A tilt servo slides into a pocket in a printed plastic neck and is then screwed against one side wall. On the other side a gap is left, and the servo could rock there when someone knocks the phone it carries. Fill that gap.

From the pocket's floor: the pocket is 17 mm deep and 20.6 mm wide, the servo's case 20 mm wide. The gap between case and wall is 1.8 mm and parallel. The case must still slide in after your part is fitted, and pockets vary by a tenth or two. Above the pocket's rim the case runs on for 23 mm, so a little may stand out.

Dry indoor use, ten a year.

The gap is the only thing that varies, so the filler should be easy to trim at the bench. Thin plywood sands down in seconds and takes glue well. A plain rectangle is laser-cut from the sheet; there is nothing to bend.

At 1.5 mm thick it leaves 0.3 mm for the case to slide, so a knock moves the case no further than that where the shim backs it. The case's far end is 40 mm above the pocket's floor and the shim's top 19 mm, so if the case leans, that end can move 0.3 × 40 / 19 = 0.6 mm. It is 19 mm long: the full 17 mm of the pocket, and 2 mm proud of the rim, where fingers can hold it while the glue sets. The width is 14 mm, which drops into the 20.6 mm pocket without fitting.

CAD program (FreeCAD, mm):

```python
"""Servo shim, lying flat. y runs along the servo from its tilt axis, so the pocket's floor is at y = -30."""

import FreeCAD as App
import Part
from FreeCAD import Vector

SERVO_L = 40
SERVO_W = 20
SERVO_END = 10
NECK_RIM = -13  # the pocket's rim, along the servo from the tilt axis
SHIM_T, SHIM_W, SHIM_PROUD = 1.5, 14, 2

shim = Part.makeBox(
    SHIM_W,
    NECK_RIM + SHIM_PROUD - (SERVO_END - SERVO_L),
    SHIM_T,
    Vector(-SERVO_W / 2, SERVO_END - SERVO_L, 0),
)

result = shim
Part.show(result)
```
